This is the large wheel of the first belt stage that rolls a robot's tool. It sits on an upright Ø17 shaft above a ball bearing.

Let z = 0 be the top of the bearing's inner ring, which is Ø24.4 outside; only that ring may be touched. The shaft ends at z 28.5 with an M5 screw and a Ø24 washer. Its 5 mm key is 20 mm long, centred at z 15.5. A fixed plate with a 30 mm wide opening around the shaft has its top at z 9.5.

The belt, 16 AT5/455, runs between z 12.5 and 28.5 from a 16-tooth pulley that has flanges on both sides, 93.2 mm away, at 5:1. Torque here is 9.5 N m at peak, reversing many times a minute, and play is unwelcome. Annual need: 1,000.

At 5:1 the wheel has 80 teeth and is 126 mm across, with zero-backlash gaps for the reversing load. The small pulley guides the belt, so this one needs no flanges. Its toothed face is 17.5 mm wide and starts 2 mm above the fixed plate.

A Ø26 hub goes down through the opening to the bearing. A 1 mm chamfer brings its foot to Ø24, so it stands on the inner ring alone. The hub is 29 mm tall, 0.5 mm more than the shaft, so the washer clamps the wheel. On the key, 9.5 / 0.0085 = 1.1 kN over 2 x 15 mm is 37 MPa, which 6061 bears.

Eight Ø25 windows take out about 185 g that the motor would otherwise have to reverse. The wheel is turned, broached, hobbed and hard anodised.

The part in CadQuery (millimetres):

```python
"""Countershaft pulley, upright; z = 0 is the underside of its toothed face, 11.5 mm above the top of the bearing's inner ring."""

import math
import cadquery as cq

LEAD_IN = 0.5


def lean(height, degrees):
    return height * math.tan(math.radians(degrees))


KEY = 5
SHAFT_SHOULDER = 4
BELT_PITCH = 5
PITCH_LINE = 0.61
GAP_DEPTH, GAP_FLANK, GAP_ROOT_R, GAP_TIP_R = 1.1, 25, 0.4, 0.6
ZERO_GAP_FLOOR = 2.5  # the zero-backlash gap, which the belt's tooth fills
WHEEL_TEETH = 80
NARROW_FACE = 18
WIDE_FACE = 27
RIM_T = 1.5
MOTOR_RIM_T = 3


def tip_radius(teeth):
    return teeth * BELT_PITCH / math.tau - PITCH_LINE


ROLL_SEAT = 94
SLIDE_T = 6
SHORT_Z = ROLL_SEAT + SLIDE_T - SHAFT_SHOULDER - MOTOR_RIM_T - NARROW_FACE
LONG_Z = 21
WHEEL_FACE, WHEEL_HUB_D, WHEEL_WINDOW_D = 17.5, 26, 25
WHEEL_WINDOWS, WHEEL_WINDOW_CIRCLE = 8, 80
JOURNAL = 17
SHIMS = (0.5, 2)
HEAD_BEARING_T = 12
HEAD_BEARING_Z = LONG_Z + WIDE_FACE + RIM_T + SHIMS[1]
YOKE_TOP = HEAD_BEARING_Z + HEAD_BEARING_T


def toothed(teeth, face):
    """An AT5 pulley: open trapezoid gaps with rounded roots and tips."""
    tip = tip_radius(teeth)
    half = ZERO_GAP_FLOOR / 2
    floor, mouth = tip - GAP_DEPTH, half + lean(2 * GAP_DEPTH, GAP_FLANK)
    gap = (
        cq.Workplane("XY")
        .polyline([(floor, -half), (floor + 2 * GAP_DEPTH, -mouth), (floor + 2 * GAP_DEPTH, mouth), (floor, half)])
        .close()
        .extrude(face)
        .edges("|Z")
        .edges("<X")
        .fillet(GAP_ROOT_R)
        .val()
    )
    gaps = cq.Compound.makeCompound(
        [gap.rotate(cq.Vector(0, 0, 0), cq.Vector(0, 0, 1), 360 * k / teeth) for k in range(teeth)]
    )
    return (
        cq.Workplane("XY")
        .circle(tip)
        .extrude(face)
        .cut(gaps)
        .edges("|Z")
        .filter(lambda e: math.hypot(e.Center().x, e.Center().y) > tip - 0.01)
        .fillet(GAP_TIP_R)
    )


def keyway_top(shaft, key):
    """DIN 6885: from the axis to the floor of the hub's keyway."""
    return shaft / 2 + key / 2 - 0.2


WHEEL_HUB = SHORT_Z - YOKE_TOP

wheel = (
    toothed(WHEEL_TEETH, WHEEL_FACE)
    .faces(">Z")
    .workplane(origin=(0, 0, WHEEL_FACE))
    .polarArray(WHEEL_WINDOW_CIRCLE / 2, 0, 360, WHEEL_WINDOWS)
    .hole(WHEEL_WINDOW_D)
)

hub = (
    cq.Workplane("XY", origin=(0, 0, -WHEEL_HUB))
    .circle(WHEEL_HUB_D / 2)
    .extrude(WHEEL_HUB)
    .faces("<Z")
    .edges()
    .chamfer(1)
)

keyway = cq.Workplane("XY", origin=(0, 0, -WHEEL_HUB)).box(
    keyway_top(JOURNAL, KEY), KEY, WHEEL_HUB + WHEEL_FACE, centered=(False, True, False)
)

result = (
    wheel.union(hub)
    .faces("<Z")
    .workplane(origin=(0, 0, -WHEEL_HUB))
    .hole(JOURNAL)
    .faces("<Z")
    .edges(cq.selectors.RadiusNthSelector(0))
    .chamfer(LEAD_IN)
    .cut(keyway)
)
```
